One press of a thumb on this part must drive eight insulated wires on to eight forks. Datum: middle of the jack's face at its lower edge, y rearward, z up, mm.

- Wires: up to 1.22 thick, inserted from the rear; the installer must be able to tell that they are home, though a label covers the top.
- Forks: 2.2 wide, tapering over their top 4.1 to 1.4 at the tip, 1.35 pitch, alternately at y 21.5 (tip z 16.6) and y 24.3 (tip z 14.0). Wires rest 1.6 below the tips.
- Hinge: keyholes 2.3 in diameter, axis y 14.7, z 13.2, |x| 4.1 to 5.3, with 1.5 throats open forwards. The part goes in upright and must stay in from 0 to 35 degrees. 40 N each.
- Opening stop: wall at y 13.2.
- Block: 13.4 between its sides, deck z 11.3; a hump at y 16.3 to 19.4, up to z 16.3; seven 0.45 fins at 1.7 pitch, their tips in turn at y 18.1, z 16.9 (the outermost) and y 17.5, z 16.5.
- To hold it shut: a rib 5.0 wide, underside z 3.7, from y 26.
- Thumb: up to 100 N. It must reopen by hand.
- V-0; two mould slides at most.

PC V-0 is tough enough for snap catches, and a clear grade shows the outer wires through the sides. The cap is injection moulded, parted through the pivots, with one rear slide for channels and hooks.

The channels lie in two tiers, at z 15.0 and 12.4, so that wires for the front forks pass over the rear ones. Each is 1.3 at its narrow end, has a 1.9 funnel, and is blind, so the installer feels the wire stop past its fork. Pockets let the forks rise through them.

The lip runs back to y 31.7. A thumb at y 29.5 acts 14.8 from the hinge, against 8.2 for the forks: 1.8 to 1.

The pivots are 2.2 in diameter with flats 1.4 apart. Upright they pass the 1.5 throats; up to 35 degrees they still stand 2.2 high and can't.

Two catches, 1.7 thick, straddle the rib. Passing it bends them 0.5 over about 7.5, a strain of 2.3%. Their teeth slope both ways, so lifting the lip frees them.

The part in CadQuery (millimetres):

```python
"""Cap."""

from math import cos, radians, sin, tan
import cadquery as cq

DRAFT = 0.6
SLOPE = tan(radians(DRAFT))
WALL, PLAY = 1.0, 0.1
NOSE_L = 13.2
CHANNEL_PITCH, CHANNEL_D, FUNNEL_D, FUNNEL_L = 1.35, 1.3, 1.9, 0.6  # for wire of 22 to 26 AWG
ROW_Y, WIRE_Z = (21.5, 24.3), (15.0, 12.4)
BLADE_W = 2.2
FORK_UP = 1.6
BLADES = [((i - 3.5) * CHANNEL_PITCH, ROW_Y[i % 2]) for i in range(8)]  # pins 7, 8, 3, 6, 1, 2, 5, 4
DECK_Z = 11.3
BACK_Y = 26.0
HINGE, OPEN = (14.7, 13.2), 35
PIVOT_D = 2.2
PIVOT_FLATS = 1.4
PIVOT_X = 4.2
FIN_PITCH = 1.7
FIN_TIPS = [(18.1, 16.9), (17.5, 16.5)]
FINS = [((i - 3) * FIN_PITCH, *FIN_TIPS[i % 2]) for i in range(7)]
HUMP = [(16.3, DECK_Z), (16.35, 14.8, 1.5), (18.2, 16.3), (18.6, 16.3), (19.3, 14.8, 1.5), (19.35, DECK_Z)]  # backs the fins, which can't stand free
SADDLE_W = 5.0
GUSSET_Z = 3.7
CAP_W, CAP_Y, CAP_END, CAP_TOP = 13.2, 16.1, 31.7, 18.2
CROWN_Y, CROWN_R, CHIN_Z, LIP_T, LIP_ROOT_Z, FIN_SLOT = 19.2, 4.5, 15.6, 1.1, 16.0, 0.7
CAP_BODY_Y, HOOD_Z, STEP, HORN_H, END_T = (19.9, 27.4), 16.55, (22.6, 13.7), 2.4, 0.5
POCKET_W, POCKET_Y = (2.15, 1.7), [((21.1, STEP[0]), (21.15, 22.1)), ((23.75, 24.75), (23.9, 24.7))]  # at mouth and roof: room for the swing
TONGUE_X = SADDLE_W / 2 + PLAY
TONGUE_T = 1.7
TOOTH_Z = GUSSET_Z - 0.4
TOOTH_H = 0.6
TONGUE_Y, TONGUE_END = BACK_Y + PLAY / 2, TOOTH_Z - 0.9


def band(z, width, low, high, xs=(0,)):
    """Rectangles from low to high about each x, at height z."""
    return (
        cq.Workplane("XY", origin=(0, (low + high) / 2, z))
        .pushPoints([(x, 0) for x in xs])
        .rect(width, high - low)
    )


def side(points, half_width, x=0):
    """A prism about x, from its outline in the side view."""
    return (
        cq.Workplane("YZ", origin=(x - half_width, 0, 0))
        .polyline(points).close()
        .extrude(2 * half_width)
    )


HOOD = [(NOSE_L, 0), (NOSE_L, HOOD_Z), (CAP_Y + 0.05, HOOD_Z), (CAP_Y, CHIN_Z), (CAP_Y + WALL, CHIN_Z),
        (HUMP[2][0], HOOD_Z), (CAP_BODY_Y[0], HOOD_Z), (CAP_BODY_Y[0], 0)]


def channel(i):  # blind, so that it stops the wire past the fork; it has a funnel
    (body_y, rear_y), r = CAP_BODY_Y, CHANNEL_D / 2
    end = (body_y, STEP[0])[i % 2] + END_T
    return (
        cq.Workplane("XY", origin=(BLADES[i][0], 0, WIRE_Z[i % 2]))
        .polyline([(0, end), (r, end), (r + (rear_y - end) * SLOPE, rear_y - FUNNEL_L), (FUNNEL_D / 2, rear_y), (0, rear_y)])
        .close()
        .revolve(360, (0, 0, 0), (0, 1, 0))
    )


def pocket(i):  # for the fork
    mouth_z, roof_z = (STEP[1], DECK_Z)[i % 2], WIRE_Z[i % 2] + FORK_UP + 1.5 * PLAY
    mouth, roof = POCKET_Y[i % 2]
    return (
        cq.Workplane("XY", origin=(BLADES[i][0], 0, mouth_z))
        .moveTo(0, sum(mouth) / 2).rect(POCKET_W[0], mouth[1] - mouth[0])
        .workplane(offset=roof_z - mouth_z)
        .moveTo(0, sum(roof) / 2).rect(POCKET_W[1], roof[1] - roof[0])
        .loft()
    )


(body_y, rear_y), lip_z, knuckle_r = CAP_BODY_Y, CAP_TOP - LIP_T, HINGE[0] - NOSE_L
turn = radians(OPEN)
horn = (HINGE[0] - knuckle_r * cos(turn) + HORN_H * sin(turn),
        HINGE[1] + knuckle_r * sin(turn) + HORN_H * cos(turn))  # lands on the housing when the cap is up
knuckle = [(HINGE[0] + (knuckle_r - PLAY) * cos(radians(a)), HINGE[1] + (knuckle_r - PLAY) * sin(radians(a)))
           for a in (-95, -95 - (85 + OPEN) / 2, -180 - OPEN)]
arm_x = 3 * FIN_PITCH + FIN_SLOT / 2

cap = (
    cq.Workplane("YZ", origin=(-CAP_W / 2, 0, 0))
    .moveTo(CAP_Y, CHIN_Z)
    .radiusArc((CROWN_Y, CAP_TOP), CROWN_R)
    .lineTo(CAP_END, CAP_TOP)
    .lineTo(CAP_END, lip_z)
    .lineTo(rear_y, LIP_ROOT_Z)
    .lineTo(rear_y, DECK_Z)
    .lineTo(body_y, DECK_Z)
    .lineTo(*knuckle[0])
    .threePointArc(knuckle[1], knuckle[2])
    .lineTo(*horn)
    .close()
    .extrude(CAP_W)
    .edges(cq.selectors.NearestToPointSelector((0, CAP_Y, CHIN_Z)))
    .fillet(0.8)
)

# draft from the parting line
plan = cq.Sketch().rect(CAP_W, CAP_END).vertices().fillet(0.7)
drafted = (
    cq.Workplane("XY", origin=(0, CAP_END / 2, HINGE[1]))
    .placeSketch(plan)
    .extrude(CAP_TOP, taper=DRAFT)
    .mirror("XY", (0, 0, HINGE[1]), union=True)
)
cap = cap.intersect(drafted)
cap = cap.faces(">Z").edges("not <Y").fillet(0.2)

# hood over the block's hump
cap = cap.cut(side(HOOD, 3 * FIN_PITCH))

for x, tip_y, tip_z in FINS:  # slots for the fins, which run on under the hood
    for y, top in ((tip_y, CAP_TOP), (body_y, tip_z + 0.15)):
        cap = cap.cut(band(DECK_Z, FIN_SLOT, NOSE_L, y, [x]).extrude(top - DECK_Z, taper=DRAFT))

# step over the front row, between the arms
step_h = STEP[1] - DECK_Z
cap = cap.cut(band(DECK_Z, 2 * arm_x, NOSE_L, STEP[0]).extrude(step_h))
cap = cap.cut(
    band(DECK_Z, BLADE_W + 2 * PLAY, ROW_Y[0] - 0.6, STEP[0], [x for x, _ in BLADES[0::2]]).extrude(step_h)
)

for i in range(len(BLADES)):
    cap = cap.cut(channel(i)).cut(pocket(i))

# pivots
pivot_l = arm_x + PLAY - PIVOT_X
pivot_plane = cq.Workplane("YZ", origin=(PIVOT_X, *HINGE))
pivot = (
    pivot_plane.circle(PIVOT_D / 2).extrude(pivot_l)
    .intersect(cq.Workplane("YZ", origin=(PIVOT_X, *HINGE)).rect(PIVOT_FLATS, 2 * PIVOT_D).extrude(pivot_l))
)
cap = cap.union(pivot).union(pivot.mirror("YZ"))

for x, _ in BLADES:  # shallow grooves under the lip mark the wires' lanes, and run out at its root
    groove = [(rear_y, LIP_ROOT_Z), (CAP_END - 1.3, lip_z - 0.05), (CAP_END, lip_z), (CAP_END, LIP_ROOT_Z)]
    cap = cap.cut(side(groove, CHANNEL_D / 3, x))

# catches, sloped both ways: pressing the lip shuts the cap, and lifting it opens it
catch = (
    cq.Workplane("XZ", origin=(0, rear_y, 0))
    .polyline([
        (TONGUE_X - 0.5, DECK_Z), (TONGUE_X, DECK_Z - 0.5), (TONGUE_X, TOOTH_Z + 0.5),
        (TONGUE_X - TOOTH_H, TOOTH_Z), (TONGUE_X - TOOTH_H, TOOTH_Z - 0.15),
        (TONGUE_X, TONGUE_END), (TONGUE_X + TONGUE_T - 0.3, TONGUE_END),
        (TONGUE_X + TONGUE_T, DECK_Z - 0.5), (TONGUE_X + TONGUE_T + 0.5, DECK_Z),
    ])
    .close()
    .extrude(rear_y - BACK_Y)
    .edges("|Y").edges(">>Z[-2]")
    .fillet(1)
)
drafted_front = [(TONGUE_Y, DECK_Z), (TONGUE_Y + DECK_Z * SLOPE, 0), (CAP_END, 0), (CAP_END, DECK_Z)]
catch = catch.intersect(side(drafted_front, CAP_W / 2))
cap = cap.union(catch).union(catch.mirror("YZ"))

result = cap
```
